Under a packing machine, a service opening lets a hand reach low-voltage leads inside the body. It needs a lid on the outside of the floor.

Datum: middle of the opening.
- Opening 180 x 58 mm with 10 mm corner radii, in a flat sheet floor
- Captive M4 threads in the floor on the opening's long centreline, 98 mm to each side
- The body's front face is 41 mm from the datum, across the opening
- A frame beam under the floor begins 115 mm from the datum, along the opening
- Keeps out fingers and dust; must stand a knock from below when the machine is rolled about
- Opened only for service, with a screwdriver
- 600 a year

A flat plate under the floor is enough here, because a knock from below presses it against the rim of the opening. It is laser cut from 1.5 mm DC01 and powder coated, with no folds.

At 210 x 72 mm it overlaps the opening by 15 mm at the ends and 7 mm along the sides. That also keeps it inside its room: 105 mm of the 115 to the beam, and 36 mm of the 41 to the front face.

The longer overlap at the ends makes room for the screws. Their 4.5 mm holes are 196 mm apart and leave 4.7 mm of metal to the plate's edge. Two M4 screws are ample, as the cover weighs 210 x 72 x 1.5 mm x 7.85 g/cm³ = 0.18 kg. The corners are rounded to 6 mm for the hands that take it off.

The part in OpenSCAD (millimetres):

```openscad
// Floor cover. With it off, a hand reaches the low-voltage leads inside the body.

$fn = 96;

clear_4 = 4.5;
floor_t = 1.5;
hatch_cover = [210, 72];
hatch_corner_r = 6;
hatch_screw_span = 196;
eps = 0.01;

// A rectangle about the origin, with rounded corners.
module centred(size, radius) {
    offset(r = radius)
        square([size.x - 2 * radius, size.y - 2 * radius], center = true);
}

difference() {
    translate([0, 0, -floor_t])
        linear_extrude(height = floor_t)
            centred(hatch_cover, hatch_corner_r);

    for (s = [-1, 1])
        translate([s * hatch_screw_span / 2, 0, -floor_t - eps])
            cylinder(d = clear_4, h = floor_t + 2 * eps);
}
```
